- Closes the rear of an air cylinder with a 12 mm bore, and is the face by which the cylinder is mounted.
- Datum: outer face and cylinder axis. The barrel's end face lies 10.5 mm in; the barrel is 27 mm square, with switch slots on three sides that must run on through (5.3 mm mouth, 6.5 mm inside, floor 8.5 mm from the axis).
- Four screws on a 16 mm square, heads 6.8 x 3 mm, shanks 5.5 mm; the heads may not stand out. The screws are tapped M4 right through, to take the machine's mounting screws.
- The machine's centring spigot: 9 mm across, 2 mm high.
- M5 air port on top, 6 mm from the outer face and 2 mm off centre, to the left as one faces the outer face; its stud reaches 3.6 mm in.
- The piston's rubber ring, 7.4 to 9.8 mm across, lands 12.6 mm in. A nut, 6.4 mm over its corners, reaches with its stem up to 4 mm past that plane.
- 10 bar, 113 N. 1,500 a year.

The slots have to run on from the barrel, so I saw the cap from an extruded 6063-T6 bar, 27.5 mm square, that already has them. The lathe then cuts the spigot, 11.95 mm across and 2.1 mm long, with its O-ring groove against the joint face.

A 7 mm chamber inside the spigot clears the piston's nut and leaves a flat ring, from about 7.4 mm outward, for the whole buffer to land on. The chamber goes down to 4 mm from the outer face, so that the 2 mm air way from the port, 6 mm from that face, opens into it. The centring recess is 2.1 mm deep, which leaves 1.9 mm of floor under 10 bar.

The screw seats are 7 mm across and 3.2 mm deep, so the heads lie 0.2 mm under the face. The tightest wall is about 0.8 mm, between the port's thread and the nearest screw hole.

CAD program (CadQuery, mm):

```python
"""Rear cap."""

import math
import cadquery as cq

BORE = 12
CAP_SIDE = 27.5
CROWN_R = 100
CORNER_R = 1.5
EDGE = 0.2
SLOT_MOUTH = 5.3
SLOT_W = 6.5
SLOT_FLOOR = 8.5  # from the axis
SLOT_LIP = 11.5  # from the axis to where the lips begin to close in at 45 degrees
SLOT_R = 0.4
SLOT_ANGLES = (90, 180, 270)
CORNER_PITCH = 16  # mounting pattern M4 on a 16 mm square
GUIDES = [(-CORNER_PITCH / 2, CORNER_PITCH / 2), (CORNER_PITCH / 2, -CORNER_PITCH / 2)]
TIES = [(CORNER_PITCH / 2, CORNER_PITCH / 2), (-CORNER_PITCH / 2, -CORNER_PITCH / 2)]
PITCH = {2.5: 0.45, 3: 0.5, 4: 0.7, 5: 0.8, 5.5: 0.5}  # ISO 261: coarse, and the fine M5.5
POINT = math.tan(math.radians(31))  # height of a 118 degree drill point over its radius
LEAD = 0.3
FLARE = math.tan(math.radians(30))  # slope of the flare at the chamber's mouth
TAP_LEAD = 0.1  # countersink beyond a thread's major diameter
GROOVE_DEPTH = 0.8
GROOVE_W = 1.3
CAP_L = 10.5
SPIGOT_D = BORE - 0.05
SPIGOT_L = 2.1  # its O-ring lies against the cap's joint face
CHAMBER_D = 7  # air room in the spigot; the piston's buffer lands on the face round it
CHAMBER_FLOOR = 4  # rear cap, from its outer face
PORT_M = 5  # air port M5 x 0.8
PORT_FROM_END = 6
PORT_OFFSET = 2  # toward +x, to the left as one faces the outer face
PORT_THREAD = 4.8
PORT_DEPTH = 6
WAY_DEPTH = 13  # air ways, from the top face
REAR_WAY_D = 2
CENTRING_D = 9  # rear centring recess 9 H9
CENTRING_DEPTH = 2.1
COLLAR_SEAT_D, COLLAR_SEAT_L = 7, 3.2
COLLAR_PASS_D = 5.7


def tap_drill(m):
    return round(m - PITCH[m], 2)


def turned(*points):
    """A closed (radius, height) outline, revolved about z."""
    return cq.Workplane("XZ").polyline(points).close().revolve(360, (0, 0, 0), (0, 1, 0))


def slot_edges(body, width):
    """The upright edges that lie half a width from a slot's middle."""
    return body.edges("|Z").filter(
        lambda e: math.isclose(min(abs(e.Center().x), abs(e.Center().y)), width / 2, abs_tol=1e-4)
    )


def cap_body(side, length):
    """The slotted body with its outer face on z = 0; its section's y is up."""
    half = side / 2
    corner = math.sqrt(CROWN_R**2 - half**2) - (CROWN_R - half)
    body = (
        cq.Workplane("XY")
        .moveTo(-corner, -half)
        .lineTo(corner, -half)
        .threePointArc((half, 0), (corner, half))
        .lineTo(-corner, half)
        .threePointArc((-half, 0), (-corner, -half))
        .close()
        .extrude(length)
        .edges("|Z")
        .fillet(CORNER_R)
    )
    closing = SLOT_LIP + (SLOT_W - SLOT_MOUTH) / 2
    flank = [(SLOT_W / 2, SLOT_FLOOR), (SLOT_W / 2, SLOT_LIP), (SLOT_MOUTH / 2, closing), (SLOT_MOUTH / 2, side)]
    slot = cq.Workplane("XY").polyline(flank + [(-x, y) for x, y in reversed(flank)]).close().extrude(length)
    for angle in SLOT_ANGLES:
        body = body.cut(slot.rotate((0, 0, 0), (0, 0, 1), angle))
    body = slot_edges(body, SLOT_MOUTH).fillet(SLOT_R)
    body = slot_edges(body, SLOT_W).fillet(SLOT_R)
    return body.faces("<Z").edges().chamfer(EDGE)


top = CAP_L + SPIGOT_L
land, root = CAP_L + GROOVE_W, BORE / 2 - GROOVE_DEPTH
spigot = turned(
    (0, CAP_L),
    (root, CAP_L),
    (root, land),
    (SPIGOT_D / 2, land),
    (SPIGOT_D / 2, top - LEAD),
    (SPIGOT_D / 2 - LEAD, top),
    (0, top),
)

chamber = turned(
    (0, CHAMBER_FLOOR),
    (CHAMBER_D / 2, CHAMBER_FLOOR),
    (CHAMBER_D / 2, top - LEAD),
    (CHAMBER_D / 2 + LEAD * FLARE, top),
    (0, top),
)

centring = turned(
    (0, 0),
    (CENTRING_D / 2 + LEAD, 0),
    (CENTRING_D / 2, LEAD),
    (CENTRING_D / 2, CENTRING_DEPTH),
    (0, CENTRING_DEPTH),
)

collar_seat = turned(
    (0, 0),
    (COLLAR_SEAT_D / 2 + LEAD, 0),
    (COLLAR_SEAT_D / 2, LEAD),
    (COLLAR_SEAT_D / 2, COLLAR_SEAT_L),
    (COLLAR_PASS_D / 2, COLLAR_SEAT_L),
    (COLLAR_PASS_D / 2, CAP_L),
    (0, CAP_L),
)

# air port and way, down from the top face
drill_r, way_r = tap_drill(PORT_M) / 2, REAR_WAY_D / 2
port = (
    cq.Workplane("XY", origin=(PORT_OFFSET, CAP_SIDE / 2, PORT_FROM_END))
    .polyline(
        [
            (0, 0),
            (PORT_M / 2 + TAP_LEAD, 0),
            (PORT_M / 2, -TAP_LEAD),
            (PORT_M / 2, -PORT_THREAD),
            (drill_r, -PORT_THREAD),
            (drill_r, -PORT_DEPTH),
            (way_r, -PORT_DEPTH - (drill_r - way_r) * POINT),
            (way_r, -WAY_DEPTH),
            (0, -WAY_DEPTH),
        ]
    )
    .close()
    .revolve(360, (0, 0, 0), (0, 1, 0))
)

cap = cap_body(CAP_SIDE, CAP_L).union(spigot).cut(chamber).cut(centring)
for x, y in TIES + GUIDES:
    cap = cap.cut(collar_seat.translate((x, y, 0)))
cap = cap.cut(port)

result = cap
```
